Where a drone's battery carrier is screwed to its two crossbars, each stainless M4 screw passes upright through a round tube, 15.875 mm outside with a 2.5 mm wall, and would squeeze it flat when tightened to about 2 kN. Something must stand inside the bar and take that force from the carrier's underside, which touches the bar's top, to the inside of the bar's lower wall; it goes in through a 6.5 mm hole in the upper wall. It stays in place for good, in damp air, at four screws per aircraft, so 600 are wanted each year.

The part is a short strut round a screw. A piece sawn from 6061 tube is enough, and the same metal family as the frame avoids a corrosion couple with the bar in the damp. The stainless screw still makes one, so it goes in greased.

The outside is 6.35 mm, a stock size that drops into the 6.5 mm hole. The 1 mm wall leaves a 4.35 mm bore for the M4 screw. Its section is 16.8 mm², so 2 kN presses with 119 MPa, under half of the yield.

The length needs care, because the lower wall is curved inside. The tube's rim, 3.175 mm from the middle, meets a bore of 5.44 mm radius at √(5.44² − 3.175²) = 4.41 mm below the bar's axis. Add 7.94 mm up to the carrier, and on the bare curve the length could be only 12.35 mm. The square end of such a tube first touches at two spots and beds in there. That is too little: at a yield of 276 MPa, 2 kN needs 7.2 mm², which the end reaches only when it has sunk about 0.6 mm, and until then the bar's wall takes most of the force. So the bar's designer is asked for a flat seat in the lower wall, cut by a 6.5 mm end mill let down through the upper hole to 13.4 mm below the bar's top, and the tube is 13.4 mm long to stand on it. Round the bar's 4.5 mm screw hole the end then bears on 15.8 mm², so 2 kN presses there with 127 MPa, still under half of the yield. The two changes go together: in a bar without the seat, this tube would hold the carrier about 1 mm off.

The model, in CadQuery:

```python
"""Crush tube. It stands in the crossbar, so that the tray's screw clamps through solid metal."""

import cadquery as cq

CRUSH_TUBE = (6.35, 1, 13.4)  # diameter, wall, length down to the flat seat in the bar's lower wall


def tube(d, wall, length):
    """A tube along z."""
    return cq.Workplane("XY").circle(d / 2).circle(d / 2 - wall).extrude(length)


result = tube(*CRUSH_TUBE)
```
